Fixed rail of a miniature ball guide, 10 mm stroke. Datum: mid-length, on the line of the ball centres; z is up.

- Housing: seat 9.6 mm wide, floor at z -3.3; M2 threads on the centre line at -9.5, 0 and 9.5 mm, for cap screws with heads 3.8 mm wide and 2 mm high.
- Balls: 3 mm, two rows 4.1 mm either side of centre; their centres range from -16.05 to 14.15 mm.
- The carriage over the rail has its roof at z 1.75.
- Ball cages: 1.2 mm thick strips in line with the rows, bottom at z -2.2. Each has a tab 3 mm long, down to z -3.1, whose centre travels from -3.45 to 1.55 mm. The rail must stop a cage that creeps by 1 mm.
- Loads: up to 58 N at a ball contact; uplift of about 155 N at the front screw.
- Greased, dry hall. Grinding wheels can have straight flanks only.
- 2,000 a year.

58 N under a 3 mm ball calls for full bearing hardness, so the rail is 100Cr6 at 60 HRC. It is milled soft from flat bar, hardened, then ground on base, foot and raceways. The grooves are straight-sided 90° vees, with a 1 mm wide relief at the root for the wheel's edge.

A foot 9.54 mm wide locates the rail in its seat. The head above is 6.8 mm wide and ends at z 1.6, 0.15 mm under the carriage. A length of 36.5 mm leaves 2.2 mm of rail beyond the foremost ball centre.

Each side of the foot has a notch 9.8 mm long. The tab needs 3 + 5 mm, so a creeping cage is stopped after 0.9 mm.

Counterbores 4 mm wide and 2.55 mm deep sink the screw heads below the top. They leave only 0.4 mm to each groove's root; the ball contacts lie above and below it.

The part in FreeCAD (millimetres):

```python
"""Rail. Origin in the middle, on the line of the balls. The notches in its foot take the cages' tabs."""

import math
import FreeCAD as App
import Part
from FreeCAD import Vector

STROKE = 10
SEAT_W, SEAT_Z = 9.6, 27.2
BALL_D = 3
BALL_Y = 4.1
BALL_Z = 30.5
VEE = BALL_D / 2 * math.sqrt(2)
ROOT_W, ROOT_DEPTH = 1, 1.7  # the grinding relief in each groove's root, from the ball's centre
RAIL_L, RAIL_W, RAIL_TOP, RAIL_EDGE = 36.5, 6.8, 1.6, 0.2
RAIL_X, RAIL_BASE = RAIL_L / 2, SEAT_Z - BALL_Z
FOOT_W, FOOT_TOP = SEAT_W - 0.06, -2.35
RAIL_SCREWS = 3
RAIL_PITCH = 9.5
RAIL_BORE_D = 4
RAIL_BORE_DEPTH = 2.55
RAIL_HOLE_D = 2.4
RAIL_HOLES = [(i - (RAIL_SCREWS - 1) / 2) * RAIL_PITCH for i in range(RAIL_SCREWS)]
CAGE_L = 29.6
CAGE_X = CAGE_L / 2
TAB_L = 3
TAB_PLAY = 0.9
NOTCH_L, NOTCH_X = TAB_L + STROKE / 2 + 2 * TAB_PLAY, CAGE_X + STROKE / 4 - RAIL_X
SIDES = (-1, 1)


def raceway(way, flank):
    """The section of a groove that lies outside (1) or inside (-1) the far row of balls; flank is how far it opens."""
    half = [(ROOT_DEPTH, ROOT_W / 2), (VEE - ROOT_W / 2, ROOT_W / 2), (VEE - flank, flank)]
    return [(BALL_Y + way * y, way * s * z) for s, points in ((1, half), (-1, half[::-1])) for y, z in points]


def bar(section):
    """A bar of the rail's length, from the (y, z) points of its section."""
    points = [Vector(-RAIL_X, y, z) for y, z in section]
    return Part.Face(Part.makePolygon(points + points[:1])).extrude(Vector(RAIL_L, 0, 0))


foot, head = FOOT_W / 2, RAIL_W / 2
half = [(foot - RAIL_EDGE, RAIL_BASE), (foot, RAIL_BASE + RAIL_EDGE), (foot, FOOT_TOP), (head, FOOT_TOP), (head, RAIL_TOP)]
rail = bar(half + [(-y, z) for y, z in half[::-1]])
for s in SIDES:
    rail = rail.cut(bar([(s * y, z) for y, z in raceway(-1, RAIL_W)]))
for s in SIDES:
    y = head if s > 0 else -head - foot
    rail = rail.cut(Part.makeBox(NOTCH_L, foot, FOOT_TOP - RAIL_BASE, Vector(NOTCH_X - NOTCH_L / 2, y, RAIL_BASE)))
for x in RAIL_HOLES:
    rail = rail.cut(Part.makeCylinder(RAIL_BORE_D / 2, RAIL_BORE_DEPTH + 1, Vector(x, 0, RAIL_TOP - RAIL_BORE_DEPTH)))
    rail = rail.cut(Part.makeCylinder(RAIL_HOLE_D / 2, RAIL_TOP - RAIL_BASE + 2, Vector(x, 0, RAIL_BASE - 1)))

result = rail.removeSplitter()
Part.show(result)
```
